- Lower half of a disposable syringe filter. It carries the membrane, collects the filtrate and delivers it. 2,000,000 a year.
- Datum: the membrane's seat, z = 0, on the flow axis.
- Membrane: 26.5 disc, 0.15 thick, PP backing down, filtering inside 25.0. Nothing may pass its edge. A 0.2 prefilter of the same diameter lies on it.
- Inlet half, PP: spigot 27.0 across, chamfered to 26.5 at its end at z = 0.25. Its flange rests at z = 1.5, out to 30. The joint is permanent and tight, without adhesive.
- A PP ring is later moulded round the rim: bore 30, lower lip from z = -1.3 to -2.2, opening 27.0. Its mould shuts between 26.2 and 27.0 at z = -2.2 and must centre this part.
- Outlet: ISO 80369-7 male slip, tip 3.925 to 3.990, 6% taper, 7.5 long or more, bore up to 2.9. It reaches 9 into a 6 mm vial mouth.
- 6 bar from above; needles pushed on at 27 N.
- Passages hold 100 µL at most.
- Water, alcohols, acetonitrile; 4 to 100 °C.

Three neighbours are PP and glue is out, so this part is PP too and fuses to all of them. It is injection moulded in a straight pull.

A bead 0.6 wide and 0.1 high, just outside the 25 circle, melts into the membrane's backing and seals it without squeeze. The socket is 26.7 across: it centres the discs with 0.1 a side and leaves the 27.0 spigot 0.15 a side to melt in an ultrasonic weld. Its mouth flares to take the flash.

Eleven grooves, 0.6 wide and 0.15 deep, and eight channels drain the membrane while the lands carry it. At the rim, the disc and the ring's fused lip are 2.2 thick together: 0.75 × 0.6 × 13.35² / 2.2² = 17 MPa. PP bears that at 23 °C, where it yields at about 30, but not at 100 °C, where it yields at about 10: 6 bar would overload a disc of 2.2 throughout 1.7 times. The ring's lip and its mould hold the rim to 2.2, so the disc is thickened inside them: its raised face goes down to z = -4.1 at the edge and -4.6 at the neck. Under the channels that leaves 4.3 in the middle, which carries 6 bar even if the hot rim gives like a hinge and only holds the disc up: 1.28 × 0.6 × 13.35² / 4.3² = 7.4 MPa. The shear at the rim is only 0.6 × 13.35 / (2 × 2.2) = 1.8 MPa. At 100 °C the rim may still yield a little in bending, until the middle has taken up the load, and stay slightly bent; a disposable filter can afford that. The thick middle costs 0.7 g of PP and cools about (4.6 / 3.1)² = 2.2 times as long as a face only 0.4 high would.

The bore narrows from 2.1 at the tip to 1.3 under a bridge, which keeps the passages to 77 µL. The cone is 8 long, and a neck of 5 to 5.6 gives the remaining reach, 9.8 in all. The raised face, 26.2 across and 1.9 high at its edge, also centres the part in the ring's mould, which needs a pocket to suit.

CAD program (CadQuery, mm):

```python
"""Outlet half."""

import math

import cadquery as cq

DISC_R = 15
BOTTOM = -1.3
RIM_DRAFT, RIM_R, OUTLET_SEAM = 0.05, 0.4, 0.4
LAND_R = 13.1  # outside it the lower face is flat, for the ring's mould to shut on
PILOT_H, PILOT_DRAFT, OUTLET_CROWN = 1.9, 0.05, 0.5  # the outlet's raised face, which carries the pressure when hot and whose edge centres it in the ring's mould
FIELD_R = 12.5  # 4.9 cm2
RIB_PITCH = 1
OUTLET_RIBS = 11
GROOVE_W, CHANNEL_W, CHANNELS = 0.6, 0.6, 8
GROOVE_DEEP, GROOVE_SLOPE, CHANNEL_DEEP, CHANNEL_SLOPE = 0.15, 45, 0.3, 25
BAR_SLOPE = 5
BEAD_AT, BEAD_W, BEAD_H, BEAD_SLOPE = 12.85, 0.6, 0.1, 30  # melts into the membrane's backing and closes its pores
SOCKET_R, SOCKET_TOP = 13.35, 1.5  # centres the media and takes the spigot; the inlet's flange stops on its rim
TRAP_W, TRAP_H = 0.8, 0.3  # the socket's flared mouth takes the weld's flash
TAPER = 0.06
OPENING_R = 13.5
LIP = 0.9
LIP_DRAFT = 0.03
RING_BOTTOM = BOTTOM - LIP
TIP_D, CONE_L, TIP_R = 3.96, 8, 0.25
NECK_D, NECK_FOOT_D, NECK_L = 5, 5.6, 2
NECK_CHAMFER, NECK_BLEND = 0.5, 0.8
BORE_D, BORE_END_D = 1.3, 2.1  # narrowest under the bridge
BRIDGE_W, BRIDGE_H = 0.5, 0.7  # over the outlet port
PILOT_END = RING_BOTTOM - PILOT_H
NECK_FOOT = PILOT_END - OUTLET_CROWN
SHOULDER = NECK_FOOT - NECK_L
TIP = SHOULDER - CONE_L
BRIDGE_BOTTOM = -CHANNEL_DEEP - BRIDGE_H
LOWER_RIM = (DISC_R - RIM_DRAFT, BOTTOM)
STEP_ROOT, STEP_EDGE = (OPENING_R + LIP_DRAFT, BOTTOM), (OPENING_R, RING_BOTTOM)  # the outlet's land is flush with the lower lip
SOCKET_EDGE = (DISC_R - RIM_DRAFT, SOCKET_TOP)
OUTLET_EDGE = (DISC_R, OUTLET_SEAM)


def corner(point):
    """Selector of the sketch's vertex at this (r, z)."""
    return cq.selectors.NearestToPointSelector((*point, 0))


def trapezoid(width, height, slope, x=0, z=0):
    """Corners of a trapezoid standing on the middle of its base, its sides leaning in by the slope."""
    lean = height * math.tan(math.radians(slope))
    return [
        (x + width / 2, z),
        (x + width / 2 - lean, z + height),
        (x - width / 2 + lean, z + height),
        (x - width / 2, z),
    ]


def flow_field(ribs):
    """The passages of one half, above z = 0: circular grooves, a well at the port and radial channels."""
    outermost = FIELD_R - GROOVE_W / 2
    well_r = FIELD_R - ribs * RIB_PITCH
    well_lean = CHANNEL_DEEP * math.tan(math.radians(CHANNEL_SLOPE))
    field = (
        cq.Workplane("XZ")
        .polyline([(0, 0), (well_r, 0), (well_r - well_lean, CHANNEL_DEEP), (0, CHANNEL_DEEP)])
        .close()
    )
    for k in range(ribs):
        field = field.polyline(trapezoid(GROOVE_W, GROOVE_DEEP, GROOVE_SLOPE, x=outermost - k * RIB_PITCH)).close()
    field = field.revolve(360, (0, 0, 0), (0, 1, 0))

    # each bar makes two opposite channels
    bar = (
        cq.Workplane("YZ")
        .polyline(trapezoid(CHANNEL_W, CHANNEL_DEEP, CHANNEL_SLOPE))
        .close()
        .extrude(outermost, both=True)
    )
    for k in range(CHANNELS // 2):
        field = field.union(bar.rotate((0, 0, 0), (0, 0, 1), k * 360 / CHANNELS))
    return field


neck_foot, tip = (NECK_FOOT_D / 2, NECK_FOOT), (TIP_D / 2, TIP)
outline = [
    (BORE_END_D / 2, TIP), tip, ((TIP_D + TAPER * CONE_L) / 2, SHOULDER), (NECK_D / 2, SHOULDER + NECK_CHAMFER), neck_foot,
    (LAND_R - PILOT_DRAFT, PILOT_END), (LAND_R, RING_BOTTOM), STEP_EDGE, STEP_ROOT, LOWER_RIM, OUTLET_EDGE, SOCKET_EDGE,
    (SOCKET_R + TRAP_W, SOCKET_TOP), (SOCKET_R, SOCKET_TOP - TRAP_H), (SOCKET_R, 0),  # socket
    *trapezoid(BEAD_W, BEAD_H, BEAD_SLOPE, x=BEAD_AT),  # sealing bead
    (BORE_END_D / 2, 0), (BORE_D / 2, BRIDGE_BOTTOM),
]
section = (
    cq.Sketch()
    .polygon(outline + outline[:1])
    .vertices(corner(STEP_ROOT) + corner(LOWER_RIM))
    .fillet(RIM_R)
    .reset()
    .vertices(corner(neck_foot))
    .fillet(NECK_BLEND)
    .reset()
    .vertices(corner(tip))
    .fillet(TIP_R)
    .reset()
)
half = cq.Workplane("XZ").placeSketch(section).revolve(360, (0, 0, 0), (0, 1, 0))
half = half.cut(flow_field(OUTLET_RIBS).rotate((0, 0, 0), (1, 0, 0), 180))

# bridge over the port
bridge = (
    cq.Workplane("YZ")
    .polyline(trapezoid(BRIDGE_W, BRIDGE_H, BAR_SLOPE, z=BRIDGE_BOTTOM))
    .close()
    .extrude(BORE_D, both=True)
)

result = half.union(bridge)
```
